Between a drone's lift-off top cover and its right shoulder shell runs a narrow band. Distances are from the centreline; y is negative toward the nose.

- The band runs from y = -188 to y = 180, and its outside continues the body's given surface.
- Inner edge: the cover's side, at about 92 mm. The cover is 1.5 mm thick and comes off often. It must rest on something there, on a foam strip 2.5 mm wide and 1.5 mm thick, squeezed by a third.
- A gas cylinder 173 mm across is lifted out between this band and its opposite number. Leave it at least 1.5 mm.
- Outer edge: the shoulder, 1.5 mm thick, bonded on. The line passes 161 mm at y = -188, 141 at -125, 118 at -25 and 107 at 90.
- Both ends lie on 8 mm lips of the next parts, 1.6 mm under the outside.
- 120 a year, outdoors.

The visible band is fixed by the lines around it; the work is in what lies underneath. Steps on both edges of a thin, twisted strip would need a complicated tool, so at this volume it is sintered in PA12, standing on end, and painted.

On the outer side a lip reaches 8 mm under the shoulder. It is 1.5 mm thick and lies 1.6 mm below the outside, which leaves 0.1 mm for adhesive and brings the two skins flush.

On the inner side a 1.6 mm sill carries the cover. It lies 2.5 mm under the outside, so 1 mm remains below the cover's skin and the 1.5 mm foam is squeezed by a third. The sill reaches 3.5 mm inward from the 92 mm line, to 88.5 mm. The cylinder's radius is 86.5 mm, so it passes with 2 mm to spare.

Lip and sill stop short of both ends, where the neighbours' lips take over.

CAD program (FreeCAD, mm):

```python
"""Right trim."""

import math

import FreeCAD as App
import Part
from FreeCAD import Vector

ARM_Z = 480
HULL_ROWS = [
    (299, 168, (34, 164), (58, 151), (82, 133), (108, 112), (140, 78), (152, 40), 153),  # flat bottom
    (305, 200, (38, 195), (65, 177), (92, 152), (124, 126), (171, 88), (186, 46), 187),
    (319, 234, (41, 227), (70, 203), (98, 168), (135, 138), (191, 96), (205, 50), 205),
    (343, 268, (43, 260), (75, 231), (106, 186), (145, 151), (202, 103), (213, 54), 213),
    (375, 294, (45, 286), (79, 255), (112, 201), (150, 161), (206, 107), (216, 54), 216),
    (410, 311, (46, 303), (82, 271), (118, 212), (155, 167), (208, 110), (220, 54), 220),
    (436, 321, (47, 313), (85, 279), (123, 220), (159, 172), (210, 113), (229, 54), 235),
    (453, 329, (48, 321), (88, 285), (129, 227), (164, 176), (212, 115), (244, 52), 263),
    (467, 335, (50, 327), (93, 291), (135, 235), (169, 180), (214, 117), (254, 52), 281),
    (ARM_Z, 339, (51, 331), (96, 295), (138, 239), (171, 182), (215, 118), (258, 52), 288),
    (492, 335, (50, 327), (94, 291), (136, 235), (166, 177), (208, 115), (251, 50), 281),
    (503, 325, (49, 317), (90, 283), (131, 226), (157, 168), (191, 108), (233, 48), 262),
    (514, 309, (47, 301), (84, 270), (117, 212), (138, 156), (162, 100), (200, 44), 224),
    (526, 285, (45, 277), (77, 249), (101, 194), (116, 142), (131, 90), (153, 39), 166),
    (540, 246, (39, 238), (67, 210), (86, 168), (97, 124), (105, 80), (113, 35), 117),
    (553, 196, (32, 188), (56, 165), (72, 132), (82, 98), (89, 63), (93, 28), 94),
    (565, 132, (23, 126), (40, 110), (52, 88), (60, 65), (64, 42), (67, 19), 68),
    (573, 66, (12, 63), (21, 55), (27, 44), (31, 33), (34, 21), (35, 10), 36),
    (575, 22, (4, 21), (7, 18), (9, 15), (10, 11), (11, 7), (12, 3), 12),
]
TAIL = 0.96  # the tail is a shorter copy of the nose
BACK = 1
SKIN, SEAM, LIP = 1.5, 0.4, 8
UNDER, LIP_BACK = SKIN + 0.1, 2 * SKIN + 0.1  # depths of a lip's two faces under the outside
NOSE_END, TRIM_END, COVER_END = -188, 180, 274
SPINE_EDGE = [(62, -345, 0), (82, -268, 300), (92, -208, 300), (92, 205, 120), (70, COVER_END, 0)]
SILL_W = 3.5
SILL_LAP = 5
SILL_DEPTH = 2.5
SILL_T = 1.6
TRIM_EDGE = [(161, NOSE_END, 0), (141, -125, 400), (116, -25, 700), (106, 90, 1200), (104, 205, 150), (84, COVER_END, 0)]


def mirrored(points):
    """A half outline and its mirror image across x = 0."""
    return [*points, *((-x, *rest) for x, *rest in points[::-1] if x)]


def outline(points):
    """A closed outline through (x, y) or (x, y, corner radius)."""
    corners = [Vector(p[0], p[1], 0) for p in points]
    edges, starts, ends = [], [], []
    for k, (corner, (_, _, *own)) in enumerate(zip(corners, points)):
        radius = own[0] if own else 0
        if not radius:
            starts.append(corner)
            ends.append(corner)
            continue
        before = (corners[k - 1] - corner).normalize()
        after = (corners[(k + 1) % len(corners)] - corner).normalize()
        half = before.getAngle(after) / 2
        reach = radius / math.tan(half)
        middle = corner + (before + after).normalize() * (radius / math.sin(half) - radius)
        starts.append(corner + before * reach)
        ends.append(corner + after * reach)
        edges.append((k, Part.Arc(starts[k], middle, ends[k]).toShape()))
    arcs = dict(edges)
    path = []
    for k in range(len(corners)):
        if k in arcs:
            path.append(arcs[k])
        path.append(Part.LineSegment(ends[k], starts[(k + 1) % len(corners)]).toShape())
    return Part.Face(Part.Wire(path))


def spline(points, parameters, periodic=False):
    curve = Part.BSplineCurve()
    curve.interpolate(points, PeriodicFlag=periodic, Parameters=[float(u) for u in parameters])
    return curve


def ring(points):
    return spline(points, range(len(points) + 1), True)


def level(row):
    z, nose, *between, side = row
    quarter = [(0, nose), *between, (side, 0)]
    half = [(x, y * (TAIL if k < 3 else 1)) for k, (x, y) in enumerate(quarter)] + [(x, -y) for x, y in quarter[-2::-1]]
    return [Vector(x, y, z) for x, y in mirrored(half)]


def hull(way, depth=0.0, count=22):
    """The back or the belly, lofted from the chine through level sections that lie depth under the outside."""
    levels = [level(row) for row in HULL_ROWS[::way] if (row[0] - ARM_Z) * way >= 0]
    steps = [sum((q - p).Length for p, q in zip(a, b)) / len(a) for a, b in zip(levels, levels[1:])]
    run = [sum(steps[:k]) for k in range(len(levels))]
    ribs = [spline(list(rib), run) for rib in zip(*levels)]
    sections = []
    for k in range(count):
        at = run[-1] * k / (count - 1)
        points = [rib.value(at) for rib in ribs]
        along = ring(points)
        rise = [rib.getD1(at)[1] * way if k else Vector(0, 0, 1) for rib in ribs]
        inward = [along.getD1(j)[1].cross(up).normalize() if k < count - 1 else Vector(0, 0, -way) for j, up in enumerate(rise)]
        sections.append(Part.Wire([ring([p + n * depth for p, n in zip(points, inward)]).toShape()]))
    return Part.makeLoft(sections, True, False, False, 8)


def shifted(edge, dx):
    return [(x + dx, y, r) for x, y, r in edge]


def upright(plan, z0=300, z1=600):
    return plan.translated(Vector(0, 0, z0)).extrude(Vector(0, 0, z1 - z0))


def between(y0, y1):
    return Part.makeBox(700, y1 - y0, 400, Vector(-350, y0, 250))


def outboard(edge, dx):
    """What lies to the left of an edge that is moved out by dx."""
    return upright(outline([*shifted(edge, dx), (230, edge[-1][1]), (230, edge[0][1])]))


def along_seam(inner, outer, top, bottom, start, end):
    """A strip along the cover's left seam: across from the seam, in depth under the outside, and along y."""
    strip = outboard(SPINE_EDGE, inner).cut(outboard(SPINE_EDGE, outer))
    return hull(BACK, top).common(strip).common(between(start, end)).cut(hull(BACK, bottom))


def sill(start, end):
    return along_seam(-SILL_W, SILL_LAP, SILL_DEPTH, SILL_DEPTH + SILL_T, start, end)


def left_trim():
    """The band beside the spine cover. Its lip is bonded under the shoulder; its ends lie on the lips of the cheek and the tail trim."""
    start, end = NOSE_END + LIP + SEAM, TRIM_END - LIP - SEAM
    free = between(start, end)
    trim = hull(BACK).common(between(NOSE_END, TRIM_END))
    trim = trim.cut(outboard(TRIM_EDGE, 0))
    trim = trim.fuse(hull(BACK, UNDER).common(free))
    trim = trim.cut(outboard(TRIM_EDGE, LIP))
    trim = trim.common(outboard(SPINE_EDGE, SEAM))
    trim = trim.cut(hull(BACK, LIP_BACK))
    trim = trim.cut(hull(BACK, SKIN).cut(free))
    return trim.fuse(sill(start, end)).removeSplitter()


result = left_trim().mirror(Vector(0, 0, 0), Vector(1, 0, 0))
Part.show(result)
```
